Three red dots decorate each wing of a toy bee, and they also pin the wing together. Please design the dot.

From the top down it passes through an ABS spar 2.3 mm thick, with a 3.1 mm hole and a recess 6.76 mm across and 0.6 mm deep; a 0.3 mm film with a 3.2 mm hole; and an ABS strip 2 mm thick with a 3.06 mm hole. Nothing may stand out below the strip, and no more than 2.5 mm above the spar.

The dot is small enough to swallow. A child picks at it with nails and teeth, and it has to stay put under a 90 N pull. The visible face must be free of marks. Each bee takes six, so 600,000 a year.

Nails need an edge to get under, so the peg has none to offer: its smooth dome, 6.6 mm across and 1.8 mm high, has a rim sunk 0.6 mm into the spar's recess.

Under it a 3 mm shank runs 4.6 mm down from the spar's face and ends flush with the strip. A 0.3 mm chamfer leads it through the three holes.

Red ABS, injection moulded, needs no paint and can be cemented into the ABS strip. The chamfer leaves 1.7 mm of the shank to bond in the strip. The joint has π x 3 x 1.7 = 16 mm², so 90 N asks 5.6 MPa of it; this is to be tested. The mould parts on the sunk rim, and the gate sits on the shank's end, so the dome carries no mark. On a flat end the gate's stub would stand out some 0.2 mm below the strip, so the end has a dimple 1.5 mm across and 0.4 mm deep, in which the stub stays.

The model, in CadQuery:

```python
"""Wing peg."""

import math

import cadquery as cq

FILM_T, SPAR_T, STRIP_T = 0.3, 2.3, 2
PEG_D = 3
PEG_HEAD = (6.6, 1.8)
PEG_SINK = 0.6  # the rim of each dome is sunk in the spar
GATE_DIMPLE = (1.5, 0.4)  # width and depth, in the shank's end: the gate's stub stays in it


def make_wing_peg():
    (d, high), (wide, deep), length = PEG_HEAD, GATE_DIMPLE, SPAR_T + FILM_T + STRIP_T
    dome_r = ((d / 2) ** 2 + high**2) / (2 * high)
    half = math.asin(d / 2 / dome_r) / 2
    return (
        cq.Workplane("XZ")
        .moveTo(0, deep - length)
        .lineTo(wide / 2, deep - length)
        .lineTo(wide / 2, -length)
        .lineTo(PEG_D / 2 - 0.3, -length)
        .lineTo(PEG_D / 2, 0.3 - length)
        .lineTo(PEG_D / 2, -PEG_SINK)
        .lineTo(d / 2, -PEG_SINK)
        .lineTo(d / 2, 0)
        .threePointArc((dome_r * math.sin(half), high - dome_r * (1 - math.cos(half))), (0, high))
        .close()
        .revolve(360, (0, 0), (0, 1))
    )


result = make_wing_peg()
```
